- Role: the sealing end of a gas line's outlet, which carries a captive nut.
- Datum: the sealing face, with distances measured back into the line.
- Standard 1/2 inch face seal: bead on 14.5 mm, bore 10.2, head 18.8 across, nut bearing 4.8 behind the face.
- The nut reaches from 14.2 in front of the face to 8.2 behind it, and its rear hole is 15.5. It must slide back until its mouth is behind the face, so that the joint parts sideways.
- The gland is butt welded to a tee's stub, 12.7 outside, 10.2 bore and 6.5 long. Behind the stub is a 14 mm square block that stops the nut.
- The welding head clamps 6.5 mm of plain tube on each side. The nut is already on the gland by then.
- Inert gas, up to 17.2 bar; no pores in the gas path. Keep the line short. 1,200 a year.

To free the sealing face, the nut must move back 14.2 mm, and its rear then lies 22.4 behind the face. Gland and stub together must be longer than that. At 19.3 the gland puts the block 25.8 behind the face, so the nut's mouth can retreat about 3.4 mm past the bead.

The neck behind the head is 15.2 across and guides the nut's 15.5 hole. It ends at 11 mm, which leaves 8.3 mm of plain 12.7 tube for the welding head. With the nut pushed up to the head, its rear at 8.2 keeps clear of the clamp.

The bead stands 0.4 proud of the head, with a 0.8 radius, and presses into a soft metal gasket. Turning bead and bore in one chucking keeps them concentric. The gland is cut from 316L bar in one piece and electropolished, so no seam lies between seal and weld.

CAD program (FreeCAD, mm):

```python
"""Outlet gland."""

import FreeCAD as App
import Part
from FreeCAD import Vector

HALF = dict(bore=10.2, bead=14.5, head=18.8, neck=15.2, tube=12.7)
HEAD_L = 4.8
BEAD_H = 0.4
BEAD_R = 0.8
GASKET_T = 0.7
EDGE = 0.3  # broken edges
LENGTH = 317.5
PORT_X = 32  # the regulator's weld faces
STUB = 6.5  # plain tube on each side of an orbital weld, for the head's clamps
INLET_GLAND_L = 30.5
VALVE_GLAND_L = 32.5
JOINT_GLAND_L = 39
OUTLET_NECK_L = 11
TEE = 14
LINK_L = 13.5
SPOOL_L = 18
DUST_WALL = 1
V_SQUARE = 32
TEE_END, V_END = TEE / 2 + STUB, V_SQUARE / 2 + STUB
JOINT_X = -PORT_X - JOINT_GLAND_L
VALVE_X = JOINT_X - GASKET_T - VALVE_GLAND_L - V_END
INLET_X = VALVE_X - V_END - INLET_GLAND_L
OUTLET_X = INLET_X - DUST_WALL + LENGTH
GAUGE_X = PORT_X + LINK_L + TEE_END
PURGE_X = GAUGE_X + SPOOL_L + 2 * TEE_END
OUTLET_GLAND_L = OUTLET_X - PURGE_X - TEE_END


def disc(d, z0, z1):
    return Part.makeCylinder(d / 2, z1 - z0, Vector(0, 0, z0))


def rim(piece, d, z):
    """The round edge of diameter d at height z."""
    circles = [e for e in piece.Edges if isinstance(e.Curve, Part.Circle)]
    return [e for e in circles
            if abs(2 * e.Curve.Radius - d) < 0.01 and (e.Curve.Center - Vector(0, 0, z)).Length < 0.01]


def gland_head(size):
    bead = Part.makeTorus(size["bead"] / 2, BEAD_R, Vector(0, 0, BEAD_R))
    head = disc(size["head"], BEAD_H, HEAD_L)
    head = head.makeChamfer(EDGE, rim(head, size["head"], BEAD_H))
    return head.fuse(bead).removeSplitter()


size = HALF
length = OUTLET_GLAND_L
neck_l = OUTLET_NECK_L

neck = disc(size["neck"], HEAD_L, neck_l)
neck = neck.makeChamfer(EDGE, rim(neck, size["neck"], neck_l))
tube = disc(size["tube"], neck_l, length)

piece = gland_head(size).fuse(neck).fuse(tube)
piece = piece.cut(disc(size["bore"], 0, length))

result = piece.removeSplitter()
Part.show(result)
```
